Pupils drip water from a pipette, in drops about 4 mm across, onto this circuit board, and it must notice the first drop. It lies in a tray whose inside runs from x = -34.8 to 12.8 and y = ±11.8 mm, measured from the midpoint between two M4 screws at (0, ±8) with 7.6 mm heads. A handset jack is soldered at the +x end: its 0.45 mm square contacts are at (4.46, 1.9), (7, 0.64), (4.46, -0.64) and (7, -1.9), and its 2 mm pegs at (10, ±3). Make 5,000 a year.

A drop can be sensed by the current that it lets pass between two bare conductors, so the board itself is the sensor: FR4, 1.6 mm thick, with plated copper on top.

At 47 by 23 mm it fits the tray with 0.3 mm to spare on each side. Two 4.3 mm holes take the M4 screws. The jack gets four 0.9 mm holes, since its contacts measure 0.64 mm across the corners, and two of 2.1 mm for the pegs.

The remaining length goes to two interleaved combs, 27 by 19.7 mm, from x = -32 to -5. That keeps them 1.2 mm away from the screw heads, which would otherwise bridge them. There are 14 fingers, 0.8 mm wide at 1.45 mm pitch, so the gaps are 0.65 mm. A 4 mm drop that lands among the fingers spans at least two gaps. Each comb's fingers also stop 0.65 mm short of the other's spine. The outline, holes and copper come from ordinary board making.

The combs alone can't report a drop: each needs a path to a jack contact of its own. So each comb's spine has a 0.4 mm plated hole, from which a 0.5 mm track runs straight along the underside, between the screws: the near spine's to the contact at (4.46, 1.9), the far one's to that at (4.46, -0.64). Solder mask covers both tracks, so that water under the board can't bridge them. All four contacts are soldered to 1.8 mm pads, which also lie on the underside, so the jack's housing stands flat on the bare top.

The model, in build123d:

```python
"""Rain board."""

from build123d import *

GRID = 8
TRAY_L = 50
TRAY_FRONT = 14  # from the screws to the jack end
PCB = 1.6
MODULE_L, MODULE_W, MODULE_R, MODULE_HOLE = 47, 23, 3.5, 4.3
MODULE_X = TRAY_FRONT - TRAY_L / 2
MODULE_SCREWS = [(0, -GRID), (0, GRID)]
COMB_X, COMB_L, COMB_T = -18.5, 27, 0.05  # the rain board's bare, plated copper
FINGERS, FINGER_PITCH, FINGER_W, SPINE_W = 14, 1.45, 0.8, 1
SOLDER_D, TRACK_W, VIA = 1.8, 0.5, 0.4  # the underside's pads and tracks, and the plated holes in the spines
LEAD_HOLE = 0.9
HEADER = 2.54  # pitch of pin headers and sockets
JACK_PINS = [((k - 1.5) * HEADER / 2, -9 if k % 2 else -9 - HEADER) for k in range(4)]  # two staggered rows
JACK_PEGS = [(-3, -6), (3, -6)]
PEG_HOLE = 2.1
RAIN_PARTS = {"port": (TRAY_FRONT + 2, 0, -90, JACK_PINS, LEAD_HOLE)}


def seat(parts, name):
    """Where a part stands on the top of its board."""
    x, y, turn, *_ = parts[name]
    return Pos(x, y, PCB) * Rot(0, 0, turn)


def lead_holes(parts):
    """Every hole for a lead or a jack's peg: x, y and diameter."""
    holes = []
    for name, (*_, leads, hole) in parts.items():
        wanted = [(lead, hole) for lead in leads] + [(peg, PEG_HOLE) for peg in JACK_PEGS if name.startswith("port")]
        holes += [(*tuple((seat(parts, name) * Pos(*at)).position)[:2], d) for at, d in wanted]
    return holes


def make_board(size, middle, screws, screw_hole, parts):
    with BuildPart() as board:
        with BuildSketch():
            with Locations((middle, 0)):
                RectangleRounded(*size)
            with Locations(*screws):
                Circle(screw_hole / 2, mode=Mode.SUBTRACT)
            for x, y, d in lead_holes(parts):
                with Locations((x, y)):
                    Circle(d / 2, mode=Mode.SUBTRACT)
        extrude(amount=PCB)
    return board.part


def make_module_board(parts):
    return make_board((MODULE_L, MODULE_W, MODULE_R), MODULE_X, MODULE_SCREWS, MODULE_HOLE, parts)


def comb(way):
    """The strips of one comb, spine first: x, y, length and width. way: the end at which its spine lies."""
    short = SPINE_W + FINGER_PITCH - FINGER_W
    spine = (COMB_X + way * (COMB_L - SPINE_W) / 2, 0, SPINE_W, (FINGERS - 1) * FINGER_PITCH + FINGER_W)
    return [spine, *[(COMB_X + way * short / 2, way * (k - (FINGERS - 1) / 2) * FINGER_PITCH, COMB_L - short, FINGER_W) for k in range(0, FINGERS, 2)]]


bare = make_module_board(RAIN_PARTS)
contacts = [(x, y) for x, y, d in lead_holes(RAIN_PARTS) if d == LEAD_HOLE]
tracks = [(comb(1)[0][0], *contacts[0]), (comb(-1)[0][0], *contacts[2])]  # from each spine straight to a contact: start, end and y
with BuildPart() as board:
    add(bare)
    with BuildSketch(Plane.XY.offset(PCB)):
        for x, y, long, wide in comb(1) + comb(-1):
            with Locations((x, y)):
                Rectangle(long, wide)
    extrude(amount=COMB_T)
    with BuildSketch():  # the underside's copper; solder mask covers the tracks
        with Locations(*contacts):
            Circle(SOLDER_D / 2)
        for start, end, y in tracks:
            with Locations((start, y)):
                Circle(SPINE_W / 2)
                Rectangle(end - start, TRACK_W, align=(Align.MIN, Align.CENTER))
        with Locations(*contacts):
            Circle(LEAD_HOLE / 2, mode=Mode.SUBTRACT)
    extrude(amount=-COMB_T)
    with Locations(*[(start, y) for start, _, y in tracks]):
        Hole(VIA / 2)

result = board.part
```
